Inside a robot's cast frame, a cable bundle 18 mm thick passes through a window into the pocket that holds the circuit boards, and carton dust must not follow it. The window is 120 mm wide and 90 mm high with 35 mm corner radii, in a wall about 34 mm thick, and the bundle crosses it at mid-height, 5 mm to one side of the middle. The bundle already has its plugs on when the seal is fitted, and the seal must come out again by hand for service; 300 are used a year.

Plugs on the cable rule out a closed ring or a threaded gland, so the seal must open. I cut it from closed-cell foam, 12 mm thick, with an 18 mm hole for the bundle and a 1 mm slit from there to the lower edge. It goes over the cables sideways.

The outline is 4 mm larger than the window all round, 128 × 98 mm. Pressing it in squeezes the foam by 6 to 8 %, which holds it in place without screws and closes the slit. The laser cuts outline, hole and slit together, so no die is needed.

The model, in build123d:

```python
"""Cable seal, drawn where it sits in the robot's frame: the window's middle is at x = 210, z = 470, z runs up, and the thickness is centred on y = 50."""

import math
from build123d import *

def corners(u0, u1, v0, v1, r=0):
    return [(u0, v0, r), (u1, v0, r), (u1, v1, r), (u0, v1, r)]


CENTRE = (0, 0)
CABLE_CLAMPS = {"Tall": (95, 18), "Low": (38, 18), "Hose": (38, 22), "Neck": (60, 11), "Cheek": (20, 7)}  # height and bore
BOARD_WINDOW = corners(150, 270, 425, 515, 35)
CABLE_WAY = (205, 50, 470)


def level(axis, h):
    """The plane across an axis; its sketches read (y, z), (x, z) or (x, y)."""
    return {"X": Plane.YZ.offset(h), "Y": Plane.XZ.offset(-h), "Z": Plane.XY.offset(h)}[axis[-1]]


def way(side):
    return Vector(*(float(side[-1] == a) for a in "XYZ")) * (-1 if side[0] == "-" else 1)


def shifted(a, b, c, inset):
    """Corner b moved to the left of the way a, b, c, and the angle by which that way turns left."""
    u, v = (b - a).normalized(), (c - b).normalized()
    turn = math.atan2(u.cross(v).Z, u.dot(v))
    return b + Vector(0, 0, 1).cross(u + v).normalized() * (inset / math.cos(turn / 2)), turn


def outline(plan, inset=0):
    """A face from corners (u, v, radius), anticlockwise."""
    points, stops = [Vector(*c[:2]) for c in plan], []
    for k, corner in enumerate(plan):
        a, b, c = points[k - 1], points[k], points[(k + 1) % len(plan)]
        tip, turn = shifted(a, b, c, inset)
        r = max(corner[2] - math.copysign(1, turn) * inset, 1) if corner[2:] and corner[2] else 0
        leg = r * math.tan(abs(turn) / 2)
        stops.append((tip - (b - a).normalized() * leg, tip + (c - b).normalized() * leg, -math.copysign(r, turn)))
    with BuildLine() as rim:
        for before, (start, end, r) in zip(stops[-1:] + stops, stops):
            Line(before[1], start)
            if r:
                RadiusArc(start, end, r)
    return Face(Wire(rim.edges()))


def disc(r, spot=CENTRE):
    return Face(Wire.make_circle(r, Plane((*spot, 0))))


def prism(axis, a, b, face, mode=Mode.ADD):
    extrude(level(axis, a) * face, amount=b - a, dir=way(axis), mode=mode)


def make_foam_seal(axis, a, b, face, *ways):
    """Slit from below, so that it goes over the harness; its window squeezes it shut."""
    with BuildPart() as seal:
        prism(axis, a, b, face)
        for u, v, d in ways:
            prism(axis, a, b, disc(d / 2, (u, v)) + outline(corners(u - 0.5, u + 0.5, v - 90, v)), Mode.SUBTRACT)
    return seal.part


x, y, z = CABLE_WAY

result = make_foam_seal("Y", y - 6, y + 6, outline(BOARD_WINDOW, -4), (x, z, CABLE_CLAMPS["Tall"][1]))
```
